A slim upright stay steadies the control head of a site robot against its low front bar. This part is the stay's middle: it joins a screw from above to a rod end below. Heights are taken from the underside of the bracket's ledge.
- An M4 screw comes down through the ledge and ends 7 mm below it. The part is pulled up against the ledge.
- The rod end has its eye 40 mm below the ledge. Its M4 right-hand stud points up and ends 30 mm from the eye's centre; the last 19 mm are threaded. A 2 mm lock nut secures it.
- The eye's height must adjust by 2 mm either way.
- Push or pull: 150 N, when someone leans on the head.
- Cement splashes, daily rinsing. Ten a year.

Both neighbours have M4 right-hand threads on one line, so a plain round sleeve tapped right through serves both. One thread from end to end is also the quickest to make: the bar is faced, chamfered and tapped.

The length of 24 mm follows from the adjustment. The stud sits 14 mm deep, and 3 mm remain between its end and the screw's tip. The eye can therefore rise by 2 mm without touching, or drop by 2 mm and still keep 12 mm of thread. Below the sleeve, the stud's thread leaves room for the lock nut at either setting.

An outside diameter of 8 mm leaves walls of 2 mm round the thread. The 150 N then give 150 / 37.7 mm² = 4 MPa. The sleeve is 6061, anodised red. Wet cement attacks this layer, so splashes must be rinsed off.

The part in FreeCAD (millimetres):

```python
"""Stay sleeve. It stands on z = 0, its lower end; the ledge's underside lies on z = 24."""

import FreeCAD as App
import Part
from FreeCAD import Vector

LEAD_IN = 0.5
SLEEVE_D, SLEEVE_L = 8, 24

hole = 4

sleeve = Part.makeCylinder(SLEEVE_D / 2, SLEEVE_L)
sleeve = sleeve.makeChamfer(LEAD_IN, [e for e in sleeve.Edges if isinstance(e.Curve, Part.Circle)])
sleeve = sleeve.cut(Part.makeCylinder(hole / 2, SLEEVE_L, Vector(0, 0, 0)))

result = sleeve
Part.show(result)
```
